A finger guard lies inside the belt loop, just ahead of a conveyor's tail roller. It has to follow the roller when the belt is tensioned, over 35 mm. Two arms, one at each end of the roller's fixed axle, carry it.

Take the axle's centre and the frame plate's inner face as datums. The axle is 12.9 mm thick here. Between the plate and a dust shield there are 2 mm, of which 0.5 mm must stay free as end play. A 5 mm pin, welded to the arm 18 mm ahead of the axle and 15 mm above it, runs in a groove in the plate and keeps the arm level.

The guard is a channel, 39 mm high inside, that weighs 0.35 kg. The back of its web stands 30.5 mm ahead of the axle. Two M4 weld studs a side hold it, 15 mm in from the plate and 8 mm above and below the axle's level. The roller's radius is 25 mm; stay 4 mm off it and off both runs of the belt. Make 300 a year, all alike until the pin is welded on.

The gap beside the roller is 2 mm and 0.5 mm of it must stay free, so the arm is 1.5 mm sheet. Stainless 304 takes the welded pin and studs and needs no coating. It is laser-cut and folded once.

The ear, 42 × 38 mm, hangs on the axle by a 13.1 mm hole. It reaches 24 mm ahead, which leaves 3.5 mm of metal round the pin. Without that pin the guard's weight would swing the arm down about the axle, onto the belt.

The tab is folded inward at 90°. Its front face is 30.5 mm ahead of the axle, where the guard's web rests, and its back is 29 mm ahead, 4 mm from the roller. At 32 mm high it fits between the channel's flanges and clear of their bends. It reaches 24 mm inward, past the studs.

The shape is the same above and below the axle's level, so one piece, turned over, serves either side. Only the pin makes it left or right: it must stand above the axle on both sides, so 150 arms get it on one half of the ear and 150 on the other.

The part in OpenSCAD (millimetres):

```openscad
// Guard arm. Its ear hangs on the tail axle, at the origin, and is kept level by a pin in the tail plate's groove; its tab carries the tail guard.
// y points ahead and z inward, and the arm's height lies along x. z = 0 is the ear's outer face, 0.5 mm from the plate.

$fn = 96;

SHEET = 1.5;  // the arm's thickness, and the inside radius of its bend
SLOT_PLAY = 0.2;
ROLLER_D = 50;
SPIGOT_D = 12.9;
NIP_GAP = 4;  // to the roller and to both runs of the belt
TAIL_GUARD_H = ROLLER_D - 2 * NIP_GAP;
ARM_REACH = ROLLER_D / 2 + NIP_GAP + SHEET;
ARM_EAR = [-14, 24];  // from and to
ARM_TAB = [32, 24];  // width and length
ARM_R = 3;
eps = 0.01;

// From the outside corner of a fold to where its radius starts.
function setback(angle, t = SHEET, r = SHEET) = (r + t) * tan(angle / 2);

back = setback(90);
tab_w = ARM_TAB[0];
tab_l = ARM_TAB[1];

// Points of the bend, seen from the side.
function bend(r, angles) =
    [for (a = angles) [ARM_REACH - back + r * cos(a), back + r * sin(a)]];

module ear() {
    linear_extrude(SHEET)
        translate([0, (ARM_EAR[0] + ARM_EAR[1]) / 2])
            offset(r = ARM_R)
                square([TAIL_GUARD_H - 2 * ARM_R, ARM_EAR[1] - ARM_EAR[0] - 2 * ARM_R], center = true);
}

// The strip from the axle through the fold to the tab's end, seen from the side.
module strip_profile() {
    polygon(concat(
        [[0, 0]],
        bend(SHEET + SHEET, [-90 : 3.75 : 0]),
        [[ARM_REACH, tab_l + eps], [ARM_REACH - SHEET, tab_l + eps]],
        bend(SHEET, [0 : -3.75 : -90]),
        [[0, SHEET]]
    ));
}

// The tab seen from the front, with its upper corners rounded.
module tab_outline() {
    hull() {
        translate([-tab_w / 2, -eps])
            square([tab_w, 1]);
        for (x = [-1, 1])
            translate([x * (tab_w / 2 - ARM_R), tab_l - ARM_R])
                circle(ARM_R);
    }
}

module tab() {
    intersection() {
        rotate([90, 0, 90])
            linear_extrude(tab_w + 2 * eps, center = true)
                strip_profile();
        translate([0, ARM_REACH + eps, 0])
            rotate([90, 0, 0])
                linear_extrude(ARM_REACH + 2 * eps)
                    tab_outline();
    }
}

module arm() {
    difference() {
        union() {
            ear();
            tab();
        }
        translate([0, 0, -eps])
            cylinder(d = SPIGOT_D + SLOT_PLAY, h = SHEET + 2 * eps);
    }
}

arm();
```
